Design the piece that joins a robot's upper arm to its elbow spindle. With the elbow axis as datum, y back and z up the arm, the upper arm's main plate is 6 mm thick and its rear face lies at y −22, from z 45 upward past z 120. The spindle does not turn in this piece; it is fixed to one side of it. Its flange is a toothed wheel 68 mm across and 10 mm thick, with a centring pilot 14 mm in diameter and 3 mm long and four M5 threads on a 28 mm circle. Left and right arms carry the wheel on opposite sides. The elbow drive peaks at 15 N m. With the arm spread, forearm and payload weigh 17 N and bend the piece sideways. The yearly need is two.

The main plate and the wheel stand at right angles, so a plate on edge joins them with no bracket between. It is 8 mm thick 6061-T6, milled from both faces.

Around the axis it is an eye of 22 mm radius, which backs the 28 mm bolt circle. From there it tapers to 20 mm at the top, 107 mm above the axis. The front edge is straight, and its upper 62 mm lie on the arm's plate, held by two M4 screws 42 mm apart in threads 11.5 mm deep. At the lower screw the plate is about 31 mm wide, and the thread takes half its thickness. On the other 4 mm, 15 N m gives 15,000 / (4 × 31² / 6) = 23 MPa. Sideways, even if the 17 N hung 300 mm beyond the axis, 355 mm from that screw, they would give 17 × 355 / (31 × 8² / 6) = 18 MPa; the thread lies in the middle of the thickness and hardly counts there. Stress is no concern. The long seat keeps the plate from rocking under the drive. The elbow axis is kept square by the 8 mm width of the front edge, which must therefore be milled square to the faces, and by the two screws.

The 14 mm centring bore is finished from each face, and the four screw holes go through. The wheel therefore fits on either side, and one part serves both arms.

CAD program (OpenSCAD, mm):

```openscad
// Elbow plate. Stands on the back of the upper arm's main plate, here called the spine, and carries the elbow spindle; the origin lies on the elbow axis.

$fn = 96;

UPPER_ARM = 225;
ELBOW_Y = -5;
PITCH = 0.7;      // M4
CLEARANCE = 5.5;  // M5, ISO 273 medium
LEAD_IN = 0.5;
ELBOW_PCD = 28;
WHEEL_PILOT = 14;
SPINE_FRONT = -33;
SPINE_T = 6;
ELBOW_PLATE_T = 8;
ELBOW_PLATE_TOP = -118;
ELBOW_PLATE_SCREWS = [-128, -170];
eps = 0.01;

front = SPINE_FRONT + SPINE_T - ELBOW_Y;
top = ELBOW_PLATE_TOP + UPPER_ARM;
half = ELBOW_PLATE_T / 2;

// The cutters go down from z = 0.
module hole(d, depth) {
    translate([0, 0, -depth - eps])
        cylinder(d = d, h = depth + 2 * eps);
}

// A blind thread, with the tap drill two pitches deeper.
module tapped(m, depth) {
    core = (m - PITCH) / 2;
    end = -depth - 2 * PITCH;
    rotate_extrude()
        polygon([
            [0, eps], [m / 2, eps], [m / 2, -depth],
            [core, -depth], [core, end], [0, end - 0.36 * core]
        ]);
}

// An H7 bore with a lead-in.
module seat(d, depth, lead_in = LEAD_IN) {
    rotate_extrude()
        polygon([
            [0, eps], [d / 2 + lead_in, eps], [d / 2 + lead_in, 0],
            [d / 2, -lead_in], [d / 2, -depth], [0, -depth]
        ]);
}

module outline() {
    hull() {
        circle(r = -front);
        translate([front + 16, top - 4]) circle(r = 4);
        polygon([[front, top], [front, 0], [0, 0]]);
    }
}

difference() {
    rotate([90, 0, 90])
        linear_extrude(height = ELBOW_PLATE_T, center = true)
            outline();

    for (s = [-1, 1])
        translate([s * half, 0, 0])
            rotate([0, s * 90, 0])
                seat(WHEEL_PILOT, half + eps);

    // Four places on a bolt circle.
    for (a = [45:90:315])
        rotate([a, 0, 0])
            translate([half, ELBOW_PCD / 2, 0])
                rotate([0, 90, 0])
                    hole(CLEARANCE, ELBOW_PLATE_T);

    for (z = ELBOW_PLATE_SCREWS)
        translate([0, front, z + UPPER_ARM])
            rotate([90, 0, 0])
                tapped(4, 11.5);
}
```
